In a prosthetic foot, two leaf springs, together 24 mm thick and 48 mm wide, are gripped between a block above and this part below. Measured from the leg's axis, forward positive, the leaves end at 26 mm and lie flat back to -6 mm, where the lower face begins to curve down with a radius of 17.5 mm. Two M8 x 45 bolts come down through block and leaves at 7.5 mm, 7.5 mm to either side of the middle, and reach 14.3 mm below the leaves. Toe load, 1600 N at 175 mm, levers the leaves down on this part's rear edge with 7.5 kN at each step. It works inside a sock, in sweat; 50 a year.

This is a short, thick beam hung on two bolts. The rear load acts 13.5 mm behind them and gives 7.5 kN x 13.5 mm = 101 N m. Across the holes, 44 - 16 = 28 mm of width is left. At 12.7 mm thickness the stress is 101,000 / (28 x 12.7² / 6) = 134 MPa. 7075-T6 can take that in plain section, but the threads raise it locally, so the plate needs a fatigue test.

The same thickness gives the M8 threads 1.6 diameters, so the plate is its own nut and nothing has to be held with a spanner inside the curved leaves.

It is 35 mm long, from the leaves' ends at 26 mm back to -9 mm. The top rear edge has a 3 mm radius that begins at -6 mm, just where the leaf starts to bend, so no sharp edge digs into it. The outline is cut from plate with 5 mm corners, the holes are drilled and tapped, and the plate is anodised against sweat.

The model, in FreeCAD:

```python
"""Clamp plate."""

import FreeCAD as App
import Part
from FreeCAD import Vector

LEAF_START = 26
FOOT_BOLTS = [(-7.5, 7.5), (7.5, 7.5)]
CLAMP_PLATE, CLAMP_NOSE = (44, 35, 12.7), 3

back, thick = LEAF_START - CLAMP_PLATE[1], CLAMP_PLATE[2]

body = Part.makeBox(*CLAMP_PLATE, Vector(-CLAMP_PLATE[0] / 2, back, 0))
body = body.makeFillet(5, [e for e in body.Edges if e.BoundBox.ZLength > thick / 2])

across = Part.makeBox(200, CLAMP_PLATE[1], thick, Vector(-100, back, 0))
nose = [e for e in across.Edges
        if abs(e.CenterOfMass.y - back) < 0.001 and abs(e.CenterOfMass.z - thick) < 0.001]
body = body.common(across.makeFillet(CLAMP_NOSE, nose))  # the leaves bend over this edge

for x, y in FOOT_BOLTS:
    body = body.cut(Part.makeCylinder(8 / 2, thick + 2, Vector(x, y, -1)))

result = body.removeSplitter()
Part.show(result)
```
